- Seals the underside of a pressure gauge's window against spray (IPX4) and keeps the glass off the steel case.
- Datum: the case's axis and its flat rim, 93 mm inside and 96 mm outside.
- The glass is 98.5 mm across. Its underside lies 2.1 mm above the rim, give or take 0.3 mm.
- A thin metal ring, 92.4 mm outside, stands in the case and rises 1.6 mm above the rim. It can centre the part.
- The bezel round the glass is 99.4 mm inside.
- The front is pressed shut with the palm, so the part may push back with about 60 N in all.
- The case is vented, so there is no steady pressure across the seal.
- It meets salt air, ship's vibration and -40 to 60 °C. We need 10,000 a year.

The gap varies by 0.3 mm either way and only a palm closes it, so the seal must be soft and thick. I chose closed-cell EPDM sponge: it takes a deep squeeze at low force, and water does not soak through it. Solid rubber of about 2 MPa modulus, squeezed 30% on the rim's 445 mm², would need 2 x 0.3 x 445 = 270 N.

At 3 mm free thickness the squeeze is 30% in the nominal gap, 20% in the widest and 40% in the tightest. Sheet of 2.4 mm would only just touch in the widest gap.

The bore is 92 mm, so the gasket stretches 0.4 mm over the metal ring and centres itself. The outside matches the glass at 98.5 mm and clears the bezel by 0.45 mm. That makes the band 3.25 mm wide, and it covers the whole 1.5 mm rim with some to spare on both sides.

A flat ring is die-cut from sheet and needs no mould.

The model, in CadQuery:

```python
"""Rim gasket."""

import cadquery as cq

GLASS_D = 98.5
RIM_GASKET_T = 3
RIM_GASKET_BORE = 92

outside = GLASS_D
inside = RIM_GASKET_BORE
thickness = RIM_GASKET_T

result = (
    cq.Workplane("XY")
    .circle(outside / 2)
    .circle(inside / 2)
    .extrude(thickness)
)
```
